Below a robot's nose hangs a jaw with an open mouth, held well in front of the face. Please design that jaw plate. It is screwed to the front of a steel bracket 22 mm wide by two M3 screws, 14 mm apart on a level line. Midway between them is the datum. The bracket's front reaches from 4 mm above the datum to 19.5 mm below it. On the centre line under the jaw stands a screw head, whose top is 26.5 mm below the datum; the jaw must not touch it. The eyes begin 28 mm above the datum and should stay in view. With the head held, a child may push any corner with 10 N. Learners reuse the plate in other models, on a 7 mm hole grid. 500 a year are wanted, from a shop that cuts sheet.

The screw head below fixes the lower edge. I end the jaw 26 mm under its screws, which leaves 0.5 mm. The top edge is 12.5 mm above them, clear of the eyes. The width is 80 mm, and both lower corners are cut by 17.5 mm at 45° to give a chin.

A push on an upper corner bends the plate sideways from the bracket. At the hole column 14 mm from the centre, five holes leave 38.5 − 5 × 3.3 = 22 mm of height. With 3 mm acrylic the stress is 10 × 26 / (22 × 3² / 6) = 8 MPa, which is low.

The mouth is a 12 mm hole, 17.5 mm below the screws, with 2.5 mm of material under it. The 3.3 mm grid holes run in rows of 11, 11, 9, 4 and 2, following the cut corners and leaving room for the mouth. The laser cuts everything in one pass.

The part in CadQuery (millimetres):

```python
"""Jaw."""

import cadquery as cq

PITCH = 7
HOLE_D = 3.3
TRIM_T = 3  # thickness of the acrylic
CORNER_R = 2.5
JAW_W, JAW_ABOVE, JAW_BELOW, JAW_CUT = 80, 12.5, 26, 17.5  # the lower edge passes 0.5 over the screw head below
JAW_MOUTH_D = 12
JAW_MOUTH_Y = -2.5 * PITCH
JAW_HOLES = {1: range(6), 0: range(6), -1: range(5), -2: (2, 3), -3: (2,)}  # row: columns on each side
JAW_OUTLINE = [(JAW_CUT - JAW_W / 2, -JAW_BELOW), (JAW_W / 2 - JAW_CUT, -JAW_BELOW), (JAW_W / 2, JAW_CUT - JAW_BELOW),
               (JAW_W / 2, JAW_ABOVE), (-JAW_W / 2, JAW_ABOVE), (-JAW_W / 2, JAW_CUT - JAW_BELOW)]
JAW_HOLE_SPOTS = sorted({(side * column * PITCH, row * PITCH) for row, columns in JAW_HOLES.items() for column in columns for side in (-1, 1)})


def perforated(outline, holes, thickness):
    return (
        cq.Workplane("XY")
        .polyline(outline).close()
        .extrude(thickness)
        .edges("|Z").fillet(CORNER_R)
        .faces(">Z").workplane(origin=(0, 0, 0))
        .pushPoints(holes)
        .hole(HOLE_D)
    )


jaw = (
    perforated(JAW_OUTLINE, JAW_HOLE_SPOTS, TRIM_T)
    .faces(">Z").workplane(origin=(0, JAW_MOUTH_Y, 0))
    .hole(JAW_MOUTH_D)
)

result = jaw
```
